- Closes the front of the left bay of a 13.5 kg combat robot, ties two frame rails together and carries the armour.
- Datum: robot centreline (x), arena floor (z), back of the armour (depth).
- Rails end 12.7 mm behind the armour, from z 18 to 90: inner at x 28.5 to 41.2, outer at x 135 to 144.5. Each has M5 threads at z 26, 47 and 68, at x 36 and 139.8.
- Armour: a flat plate with holes for M10 screws at x 53.5, 87.7 and 121.9, z 33 and 75.
- Cover on top: M5 screws at x 70 and 105. Floor panel below: M4 at the same x. All at depth 6.35.
- The weapon upright's foot rests on the top at x 28.5 to 41.2, over 6.5 mm of depth. A hit can put 12.5 kN on it.
- Mass is critical.
- Two a year.

The foot's load sets the material: 12,500 N / (12.7 × 6.5 mm) = 151 MPa, which 6061-T6 bears without yielding. The rails leave 12.7 mm of depth, so the piece is milled from half-inch plate and needs no facing to thickness.

Six counterbores, 5.5 mm deep, sink the 5 mm heads of the rail screws, so the armour lies flat over them. The M10 threads run through the full 12.7 mm.

The middle does little work, so a stepped window takes out about 90 g. Its outline leaves 4 mm or more round each M10 hole, and 2.6 mm under the drilled ends of the cover threads. Posts 15.5 mm wide stay at both ends, where the rails pull. Window corners have a 4 mm radius for the cutter. The threads in the top and bottom edges follow in a jig.

The model, in FreeCAD:

```python
"""Left bulkhead.

Lies with its front face up: x runs from the robot's centreline, y is the height above the arena floor,
and z runs forward from the rails' ends (0) to the back of the armour (12.7).
"""

import FreeCAD as App
import Part
from FreeCAD import Vector

HALF_INCH = 12.7
THREE_EIGHTHS = 9.53
PITCH = {3: 0.5, 4: 0.7, 5: 0.8, 6: 1, 8: 1.25, 10: 1.5, 20: 1.5}
TAP_DRILL = {3: 2.5, 4: 3.3, 5: 4.2, 6: 5, 8: 6.8, 10: 8.5}
CLEAR = {3: 3.4, 4: 4.5, 5: 5.5, 6: 6.6}
TAP_RUN_OUT = 3  # pitches of drilled hole under a blind thread
BELLY, DECK = 18, 90  # lower and upper edge of the rails
CHANNEL = 28.5  # half the width of the weapon channel
OUTER_T = THREE_EIGHTHS
BULKHEAD_T = HALF_INCH
BAY_OUT = 135
OUTER_MID = BAY_OUT + OUTER_T / 2
WALL_END = 146.5
FLOOR_FRONT_X = (70, 105)
ARMOUR_X, ARMOUR_Z = (53.5, 87.7, 121.9), (33, 75)
ARMOUR_HOLES = [(x, z) for x in ARMOUR_X for z in ARMOUR_Z]
FRONT_SCREW_X, FRONT_SCREW_Z = (36, OUTER_MID), (26, 47, 68)  # the screws into the rails' ends
FRONT_SCREWS = [(x, z) for x in FRONT_SCREW_X for z in FRONT_SCREW_Z]
BULKHEAD_BORE = 9.5
BULKHEAD_SINK = 5.5
COVER_FRONT_X = FLOOR_FRONT_X


def blind_threads(part, holes):
    """Cuts blind tapped holes, each as (mouth, way in, size, depth of thread)."""
    for at, way, size, depth in holes:
        at, way = Vector(*at), Vector(*way)
        part = part.cut(Part.makeCylinder(size / 2, depth, at, way))
        part = part.cut(Part.makeCylinder(TAP_DRILL[size] / 2, depth + TAP_RUN_OUT * PITCH[size], at, way))
    return part


def through(part, places, d):
    return part.cut([Part.makeCylinder(d / 2, BULKHEAD_T, Vector(x, y, 0)) for x, y in places])


BULKHEAD_WINDOW = [(44, 42), (63, 42), (63, 31), (78, 31), (78, 42), (97, 42), (97, 31), (112, 31), (112, 42), (131, 42), (131, 66), (112, 66), (112, 75), (97, 75), (97, 66),
                   (78, 66), (78, 75), (63, 75), (63, 66), (44, 66)]
BULKHEAD_WINDOW_R = 4


def bulkhead_threads():
    return [((x, z, BULKHEAD_T / 2), (0, way, 0), size, depth) for x in COVER_FRONT_X for z, way, size, depth in ((DECK, -1, 5, 10), (BELLY, 1, 4, 8))]


wall = Part.makeBox(WALL_END - CHANNEL, DECK - BELLY, BULKHEAD_T, Vector(CHANNEL, BELLY, 0))

corners = [Vector(x, y, 0) for x, y in BULKHEAD_WINDOW]
window = Part.Face(Part.makePolygon(corners + corners[:1])).extrude(Vector(0, 0, BULKHEAD_T))
upright = [e for e in window.Edges if e.BoundBox.ZLength > BULKHEAD_T / 2]
wall = wall.cut(window.makeFillet(BULKHEAD_WINDOW_R, upright))

wall = through(wall, ARMOUR_HOLES, 10)
wall = through(wall, FRONT_SCREWS, CLEAR[5])
wall = wall.cut([Part.makeCylinder(BULKHEAD_BORE / 2, BULKHEAD_SINK, Vector(x, y, BULKHEAD_T - BULKHEAD_SINK)) for x, y in FRONT_SCREWS])
wall = blind_threads(wall, bulkhead_threads())

result = wall
Part.show(result)
```
